A gearmotor hangs beside the post of a field camera gantry and needs a rain cover. Yours is the half that closes one flank and the far end; the other half brings the second flank and the floor, and is welded to yours.

Datum: the post's axis, and heights from its foot; x points toward the drive.
- Post: 127 mm diameter, with M4 threads on your flank at x = 0, heights 1,511, 1,660 and 1,809.
- Plate above: underside at 1,847. The weld between it and the post has legs of up to 8 mm.
- Gearbox: 80 mm diameter, axis at x = 195. The motor's plug ends at 1,572, and its lead turns into the post at 1,525.
- Other half: inner face of its flank 63.5 mm from the post's axis, underside of its floor at 1,478.

It carries only itself. 30 a year.

One bend makes both walls, so the corner that faces the weather has no seam. I use 1.5 mm DC01, laser-cut, folded and painted after welding to the other half.

The flank lies flat against the post's side and runs 14 mm past the screw line, which gives the three M4 holes a sound edge. The end wall's inner face is at x = 236.5, 1.5 mm clear of the gearbox. It reaches across to the other flank's inner face, where the two halves are welded.

The height runs from 1,478, level with the floor's underside, to 1,846.5, which leaves 0.5 mm under the plate. At the top corner by the post, the weld would hold the sheet off. A weld with 8 mm legs is still 7.5 mm wide at the sheet's top edge and meets the flank as far as x = 31.8, so I notch the corner to x = 32, down to 1,839.

The part in FreeCAD (millimetres):

```python
"""Slew cover."""

import math
import FreeCAD as App
import Part
from FreeCAD import Vector

SHEET = 1.5  # thickness of the covers' sheet
POST_D = 127
DECK_Z = 1862
DECK_T = 15
SLEW_BOX_BOTTOM, SLEW_BOX_END, SLEW_BOX_LAP = 1478, 238, 14
WELD_NOTCH = (32, 8)  # the covers clear the fillet under the top plate: as far as this x, and so deep

CLEARANCE = {3: 3.4, 4: 4.5, 5: 5.5, 6: 6.6, 8: 9, 10: 11}
SLEW_COVER_SCREWS = [Vector(0, -(POST_D / 2 + SHEET), z) for z in (1511, 1660, 1809)]

side, tall = POST_D / 2 + SHEET, (SLEW_BOX_BOTTOM, DECK_Z - DECK_T - 0.5)


def section(t=SHEET):
    """The side sheet, a right-angle bend (inside radius t) and its flange."""
    r = 2 * t
    x0, x1 = -SLEW_BOX_LAP, SLEW_BOX_END
    y0, y1 = -side, side - t
    z = tall[0]
    cx, cy = x1 - r, y0 + r
    k = math.sqrt(0.5)
    outer = Part.Arc(Vector(cx, y0, z), Vector(cx + r * k, cy - r * k, z), Vector(x1, cy, z))
    inner = Part.Arc(Vector(x1 - t, cy, z), Vector(cx + t * k, cy - t * k, z), Vector(cx, y0 + t, z))
    edges = [
        Part.makeLine(Vector(x0, y0, z), Vector(cx, y0, z)),
        outer.toShape(),
        Part.makeLine(Vector(x1, cy, z), Vector(x1, y1, z)),
        Part.makeLine(Vector(x1, y1, z), Vector(x1 - t, y1, z)),
        Part.makeLine(Vector(x1 - t, y1, z), Vector(x1 - t, cy, z)),
        inner.toShape(),
        Part.makeLine(Vector(cx, y0 + t, z), Vector(x0, y0 + t, z)),
        Part.makeLine(Vector(x0, y0 + t, z), Vector(x0, y0, z)),
    ]
    return Part.Face(Part.Wire(edges))


def weld_notch():
    bottom = DECK_Z - DECK_T - WELD_NOTCH[1]
    return Part.makeBox(
        WELD_NOTCH[0] + SLEW_BOX_LAP, 2 * POST_D, DECK_Z - bottom,
        Vector(-SLEW_BOX_LAP, -POST_D, bottom),
    )


def clear(seats, d):
    """Clearance holes through the clamped piece."""
    return [
        Part.makeCylinder(CLEARANCE[d] / 2, SHEET + 1, seat - Vector(0, 0.5, 0), Vector(0, 1, 0))
        for seat in seats
    ]


cover = section().extrude(Vector(0, 0, tall[1] - tall[0]))
cover = cover.cut(weld_notch())
for hole in clear(SLEW_COVER_SCREWS, 4):
    cover = cover.cut(hole)

result = cover
Part.show(result)
```
